The ball nut of a syringe pump pushes a carriage that tilts by up to 2 mrad under load; this part joins the two, and must pass thrust and torque without play yet spare the screw that tilt. The nut is 16.5 mm across and 23 mm long, with an M14 x 1 nose 8 mm long, and runs on an 8 mm screw. The carriage offers a flat top with two holes for M2.5 screws from below, 23 mm apart across the screw's axis. A wall stands 11 mm from that axis, at 40° to the line through the holes, and 39 mm are free above the carriage. Thrust is 530 N in work, with 0.4 N m of torque, and 930 N at a stall, with 0.7 N m. 1,200 a year are wanted.

A ball joint would pass the tilt but add play, so the part bends instead. It is a sleeve, 20.5 mm outside and 17 mm inside, with the nut hanging in it by its nose.

Two pairs of solid hinges, at heights of 7 and 17 mm and turned by 90°, let the nut tilt both ways about its own middle. Each hinge is the 1.2 mm web between two 3 mm holes; 1 mm slits free the rest of the wall. A pair carries 530 N on 2 x 1.2 x 1.75 mm, which is 126 MPa, and 221 MPa at a stall. Bending comes on top, so I choose 42CrMo4 at 38 HRC.

The sleeve is turned, with the nut's seat and the flange's face in one chucking, so that they are square. The holes are reamed in a jig, then slit. The flange is 4 mm thick and has just two ears, since a full disc would hit the wall. The lower webs stand in line with the ears' screws.

CAD program (build123d, mm):

```python
"""Gimbal. The ball nut hangs by its nose inside this sleeve; the lower hinges stand over the flange's screws"""

import math
from build123d import *

LEAD_IN = 0.4
BALL_NUT_L = 23
NOSE_D = 14
NOSE_L = 8
GIMBAL_D, GIMBAL_BORE, GIMBAL_FLANGE_T, GIMBAL_EAR_D = 20.5, 17, 4, 5
GIMBAL_SEAT = BALL_NUT_L + 0.5
GIMBAL_H = GIMBAL_SEAT + NOSE_L
HINGES, HINGE_T, HINGE_HOLE_D, HINGE_SLIT = ((7, 0), (17, 90)), 1.2, 3, 1  # height and turn of each pair; its web, the holes beside it, the slits
HINGE_HOLE_Y = (HINGE_T + HINGE_HOLE_D) / 2
GIMBAL_BOLT_R = 11.5
BOTTOM = (Align.CENTER, Align.CENTER, Align.MIN)


def drill_point(d):
    return d / 2 / math.tan(math.radians(70))


def half_section(*points):
    """A turned outline, as (radius, z)."""
    with BuildSketch(Plane.XZ) as outline:
        with BuildLine():
            Polyline(*points, close=True)
        make_face()
    return outline.sketch


class Turned(BasePartObject):
    """A half section revolved about the z axis of each active location."""

    def __init__(self, *points, mode=Mode.ADD):
        with BuildPart(mode=Mode.PRIVATE) as body:
            revolve(half_section(*points), Axis.Z)
        super().__init__(body.part, mode=mode)


class Seat(Turned):
    """A reamed or bored hole with a lead-in; a blind one ends in its drilled pilot."""

    def __init__(self, d, depth, drilled=None):
        r, pilot = d / 2, d - 0.2
        floor = [(pilot / 2, -depth), (pilot / 2, -drilled), (0, -drilled - drill_point(pilot))] if drilled else [(0, -depth)]
        super().__init__((0, 0), (r + LEAD_IN, 0), (r, -LEAD_IN), (r, -depth), *floor, mode=Mode.SUBTRACT)


class Span(BaseSketchObject):
    """A rectangle between given edges."""

    def __init__(self, x0, x1, y0, y1, mode=Mode.ADD):
        super().__init__(Face.make_rect(abs(x1 - x0), abs(y1 - y0), Plane(((x0 + x1) / 2, (y0 + y1) / 2, 0))), mode=mode)


def facing(direction, *points):
    """Locations whose z axes point that way."""
    return [Plane(point, z_dir=direction).location for point in points]


UP = (0, 0, 1)
DOWN = (0, 0, -1)


def gimbal_flange_outline():
    """Two ears, joined to the sleeve by tangents."""
    sleeve, ear = GIMBAL_D / 2, GIMBAL_EAR_D / 2
    cos = (sleeve - ear) / GIMBAL_BOLT_R
    sin = math.sqrt(1 - cos**2)
    with BuildSketch() as flange:
        Circle(sleeve)
        with PolarLocations(GIMBAL_BOLT_R, 2):
            Circle(ear)
            Polygon((sleeve * cos - GIMBAL_BOLT_R, -sleeve * sin), (ear * cos, -ear * sin), (ear * cos, ear * sin), (sleeve * cos - GIMBAL_BOLT_R, sleeve * sin), align=None)
    return flange.sketch


with BuildPart() as gimbal:
    extrude(gimbal_flange_outline(), GIMBAL_FLANGE_T, dir=UP)
    Cylinder(GIMBAL_D / 2, GIMBAL_H, align=BOTTOM)
    chamfer(gimbal.edges().sort_by(Axis.Z)[-1], LEAD_IN)
    with Locations(facing(DOWN, (0, 0, 0))):
        Seat(GIMBAL_BORE, GIMBAL_SEAT)
    with Locations(facing(DOWN, (0, 0, GIMBAL_SEAT))):  # M14 x 1 for the ball nut
        Seat(NOSE_D, NOSE_L)
    with PolarLocations(GIMBAL_BOLT_R, 2):
        Cylinder(2.5 / 2, GIMBAL_FLANGE_T, align=BOTTOM, mode=Mode.SUBTRACT)
    for z, turn in HINGES:
        with BuildSketch(Plane.YZ.rotated((0, 0, turn))):
            for side in (-1, 1):
                with Locations((side * HINGE_HOLE_Y, z)):
                    Circle(HINGE_HOLE_D / 2)
                Span(side * HINGE_HOLE_Y, side * GIMBAL_D, z - HINGE_SLIT / 2, z + HINGE_SLIT / 2)
        extrude(amount=GIMBAL_D, both=True, mode=Mode.SUBTRACT)

result = gimbal.part
```
